A film-shrinking tunnel heats its air with banks of three finned hairpin heaters. Each bank slides sideways into a sheet pan through a port, and its free ends need support.

- Heights are from the pan's floor, depths from the wall with the port.
- The bank has six parallel legs, 12 mm tubes at 38 mm centres, with their axes 35.7 mm above the floor. Carry all six from below, 359 mm deep.
- Fins of 28 mm diameter end 346 mm deep; stay clear of them.
- Catch and lift the free ends when they arrive low, even with the fins dragging on the floor.
- The bank weighs 1.9 kg, about half of it on this support.
- The stainless sheaths reach 400 °C and lengthen by about 2 mm; let them slide.
- 1,200 are needed a year.

The rest has to lift the heaters as they go in, then let them slide. One strip of 1 mm sheet with a single bend does both. It rises at 45° from the floor to an edge 29.7 mm high, which is the underside of the tubes (35.7 - 6).

Fins dragging on the floor hold the tubes 8 mm above it (14 - 6), so even then the ends meet the slope and ride up. The slope is 3 mm clear of the last fin when cold, and still about 2 mm when the heaters have grown.

The strip is 206 mm long. The outer legs span 190 + 12 = 202 mm, so every tube lies on the edge. A 15 mm foot takes spot welds to the floor.

I chose stainless 430, laser cut and folded, because it needs no coat. Zinc melts at about 420 °C, too near the 400 °C sheaths, and liquid zinc can crack stainless tube.

The part in FreeCAD (millimetres):

```python
"""Heater rest. A bank's free ends ride up its slope as they go in, lie on its edge, and slide as they grow. Origin: under that edge"""

import math
import FreeCAD as App
import Part
from FreeCAD import Vector

SIDES = (-1, 1)
LINER = 0.8
THIN = 1
SHEET = 1.5
CAB_H = 196
CAB_Z = 361
TUB_Z = CAB_Z + CAB_H
TUB_FLOOR_Z = TUB_Z + SHEET
BOARD = 20
PAN_POST = 22
PAN_WASHER = 1
PAN_Z = TUB_Z + PAN_POST + PAN_WASHER
HEATER_SPAN = 38
HEATER_TUBE = 12
HEATER_PITCH = 2 * HEATER_SPAN
BANK_BUSHES = [(k * HEATER_PITCH + s * HEATER_SPAN / 2, 0) for k in (-1, 0, 1) for s in SIDES]
BANK_PLATE = (256, 70)
BANK_PLAY = 3
PORT_H = BANK_PLATE[1] + 2 * BANK_PLAY
HEATER_Z = TUB_FLOOR_Z + BOARD + PORT_H / 2
VANE_FOOT = 14

high = HEATER_Z - HEATER_TUBE / 2 - PAN_Z - LINER
half = BANK_BUSHES[-1][0] + 8
lean = THIN * math.sqrt(0.5)

# The foot lies flat and the slope rises from it at 45 degrees
inside = (high - THIN, THIN)
outside = (high - 2 * lean, 0)
section = [(high + VANE_FOOT, THIN), inside, (0, high), (-lean, high - lean), outside, (high + VANE_FOOT, 0)]
points = [Vector(-half, y, z) for y, z in section]
rest = Part.Face(Part.makePolygon(points + points[:1])).extrude(Vector(2 * half, 0, 0))

# Round the bend, inside and outside
for (y, z), radius in ((inside, THIN), (outside, 2 * THIN)):
    bend = [e for e in rest.Edges if e.CenterOfMass.distanceToPoint(Vector(0, y, z)) < 1e-3]
    rest = rest.makeFillet(radius, bend)

result = rest
Part.show(result)
```
